- Lever that carries and swings the front left leg of a toy spider.
- Datum: the axis of its fixed post, 11.5 mm above the floor; x outward, y backward, z up.
- Post: 4.0 across at its foot, narrowing 0.6° a side upward. Shoulder at z -5.1, cover at z +2.7.
- Drive pin: 4.0 across, upright at x 13.5, moving 1.5 mm each way along y. The slide that carries it has its top at z -2.8.
- Leg: a 6.0 square tenon with 1.6 corner radii, 8 long, 0.6° taper, to be glued. Its end may carry a moulding scar 0.5 high. It enters at (30, -14.5, 0), pointing 79° forward of straight sideways, rolled so that the leg leans 14° outward.
- A neighbour's hub, 9.2 across, stands at (20, 10). At the same height as this lever's plate, its arm runs inward from there to x 4.4, 8.6 wide at the hub and 7.4 at its round end. The same slide swings it 7.4° each way.
- Loads: 0.75 N m from a wrenched leg, up to 115 N at the pin.
- 100,000 a year.

Nylon suits a small lever that is wrenched by children and rubs on two plastic pins: it is tough and runs dry. It is injection moulded, with a side core for the leg's socket.

The plate is 5 mm thick. Its bore has 0.15 mm of play on the post and follows the post's taper. A hub carries the bore 5 mm below the middle, 7.5 mm in all, because a short bore would let the leg sag. The pin's slot is 4.2 wide and 5.0 long: at full stroke the pin stands only 0.08 mm further from the post, so it never jams.

From the slot an arm runs to an elbow 8.4 mm behind the socket's mouth, well clear of the neighbour's hub. The eye round the slot comes closest: at full stroke it passes the neighbour's arm with 0.7 mm to spare. The leg sits in a closed ferrule 9.8 across and 10 long, with about 1.8 mm of wall on the flats. A 0.6 mm pocket at its bottom takes the scar. Two 1.6 mm holes core the arm against sink marks.

CAD program (CadQuery, mm):

```python
"""Front left root."""

import math
import cadquery as cq

DRAFT, FINE_DRAFT = 1, 0.6
RUN = 0.2  # play of moulded running fits
BELLY, WALL = 4, 2.2  # height of the toy's flat belly above the ground, and its thickness
FLOOR = BELLY + WALL
LEG_Z = 11.5
LEG_RADII = (4.9, 4.9, 5.7, 6, 5.6, 5, 4)
LEG_MOUTH = {"Front": (36, -31.5), "Second": (43.5, -10), "Third": (44.5, 6), "Hind": (41, 28)}
LEG_HEADING = {"Front": -79, "Second": -12, "Third": 25, "Hind": 57}  # degrees back from straight sideways
LEG_LEAN = {"Front": 14, "Second": 0, "Third": 8, "Hind": 0}  # degrees, backward for a leg that points straight sideways, so outward for this one
TENON_W, TENON_R, TENON_L, FERRULE_L, GLUE_GAP = 6, 1.6, 8, 10, 0.05  # a square tenon in the root's ferrule
SCAR_ROOM = 0.6
POSTS = {"Front": (6, -17), "Second": (26, -7), "Third": (26, 2.6), "Hind": (6.5, 11.8)}
LEVERS = {"Front": 13.5, "Second": -11.5, "Third": -11, "Hind": 13}  # post to drive pin; minus is inboard
INNER_POST = (4, 3.7, FLOOR + 0.3)  # diameter at the foot, radius of the root's hub, height of its underside
POST_PLAY, ROOT_T, ROOT_ARM_R, ROOT_EYE_R, ROOT_CORE_D, ROOT_CORE_PITCH = 0.15, 5, 3.7, 4.4, 1.6, 4.5
ROOT_SHAPES = {"Front": (3.4, ROOT_ARM_R, 8.4), "Second": (4.3, ROOT_ARM_R, 9.2), "Third": (3, ROOT_ARM_R, 9.2), "Hind": (3.4, 2.7, 9.2)}
DRIVE_PIN_D = 4
SLOT_REACH = 0.4


def step(point, distance, angle):
    return point[0] + distance * math.cos(math.radians(angle)), point[1] + distance * math.sin(math.radians(angle))


def tenon_outline(grow, z):
    width = TENON_W + 2 * grow
    return cq.Sketch().rect(width, width).vertices().fillet(TENON_R + grow).moved(cq.Location((0, 0, z)))


def drafted(z0, z1, grow, draft):
    """That outline raised from z0 to z1, narrowing by the draft."""
    less = abs(z1 - z0) * math.tan(math.radians(draft))
    return cq.Workplane("XY").placeSketch(tenon_outline(grow, z0), tenon_outline(grow - less, z1)).loft(ruled=True)


def tenon_socket():
    """The socket with its lead-in. The tenon stops on the sloping rim of a pocket that takes its gate's scar."""
    floor = GLUE_GAP - TENON_L * math.tan(math.radians(FINE_DRAFT))
    return (
        drafted(0, -TENON_L, GLUE_GAP, FINE_DRAFT)
        .union(drafted(-TENON_L, -TENON_L - SCAR_ROOM, floor, 35))
        .union(drafted(0, -0.5, 0.4, 45))
    )


def leg_seat(leg):
    """Where a leg sits in its root, from the root's post."""
    (x, y), (px, py) = LEG_MOUTH[leg], POSTS[leg]
    return (
        cq.Location((x - px, y - py, 0))
        * cq.Location((0, 0, 0), (0, 0, 1), LEG_HEADING[leg])
        * cq.Location((0, 0, 0), (1, 0, 0), 90 - LEG_LEAN[leg])
    )


leg = "Front"

seat, lever, (post, hub, underside) = leg_seat(leg), LEVERS[leg], INNER_POST
mouth = seat * cq.Location(cq.Plane.named("YZ"))
at_post, at_knuckle, behind = ROOT_SHAPES[leg]
elbow = step(seat.toTuple()[0], -behind, LEG_HEADING[leg])
low, ferrule = underside - LEG_Z, LEG_RADII[0]
knuckle = (lever + SLOT_REACH, 0)

# hub, and the lever that widens to the eye round the drive pin
tangent = math.degrees(math.acos((at_post - ROOT_EYE_R) / knuckle[0]))
root = (
    cq.Workplane("XY")
    .circle(hub)
    .extrude(ROOT_T / 2, both=True)
    .moveTo(*step((0, 0), at_post, -tangent))
    .lineTo(*step(knuckle, ROOT_EYE_R, -tangent))
    .threePointArc((knuckle[0] + ROOT_EYE_R, 0), step(knuckle, ROOT_EYE_R, tangent))
    .lineTo(*step((0, 0), at_post, tangent))
    .close()
    .extrude(ROOT_T / 2, both=True)
)

# arm from the knuckle to the elbow
arm_length = math.dist(knuckle, elbow)
arm_angle = math.degrees(math.atan2(knuckle[1] - elbow[1], knuckle[0] - elbow[0]))
root = (
    root.pushPoints([step(elbow, arm_length / 2, arm_angle)])
    .slot2D(arm_length + 2 * at_knuckle, 2 * at_knuckle, arm_angle)
    .extrude(ROOT_T / 2, both=True)
)

# slot for the drive pin
root = (
    root.pushPoints([(lever, 0)])
    .slot2D(2 * SLOT_REACH + DRIVE_PIN_D + RUN, DRIVE_PIN_D + RUN)
    .cutThruAll()
)

# a long hub keeps the leg from sagging
hub_r = hub - 0.4
root = root.union(
    cq.Solid.makeCone(hub_r, hub_r + low * math.tan(math.radians(DRAFT)), -low, cq.Vector(0, 0, 0), cq.Vector(0, 0, -1))
)

# ferrule and its socket
ferrule_body = cq.Workplane("XY").circle(ferrule).extrude(-FERRULE_L).faces("<Z").chamfer(FERRULE_L - TENON_L - RUN)
root = root.union(ferrule_body.val().moved(mouth)).cut(tenon_socket().val().moved(mouth))

# hole for the post, with its lead-in
bore_r, bore_h = (post + POST_PLAY) / 2, ROOT_T / 2 - low
foot, up = cq.Vector(0, 0, low), cq.Vector(0, 0, 1)
root = root.cut(
    cq.Solid.makeCone(bore_r, bore_r - bore_h * math.tan(math.radians(FINE_DRAFT)), bore_h, foot, up)
).cut(cq.Solid.makeCone(bore_r + 0.2, bore_r - 0.1, 0.3, foot, up))

# cores against sink
cores = [step(elbow, k * ROOT_CORE_PITCH, arm_angle) for k in range(1, int(arm_length / ROOT_CORE_PITCH - 0.2))]
root = root.pushPoints(cores).circle(ROOT_CORE_D / 2).cutThruAll()

result = root
```
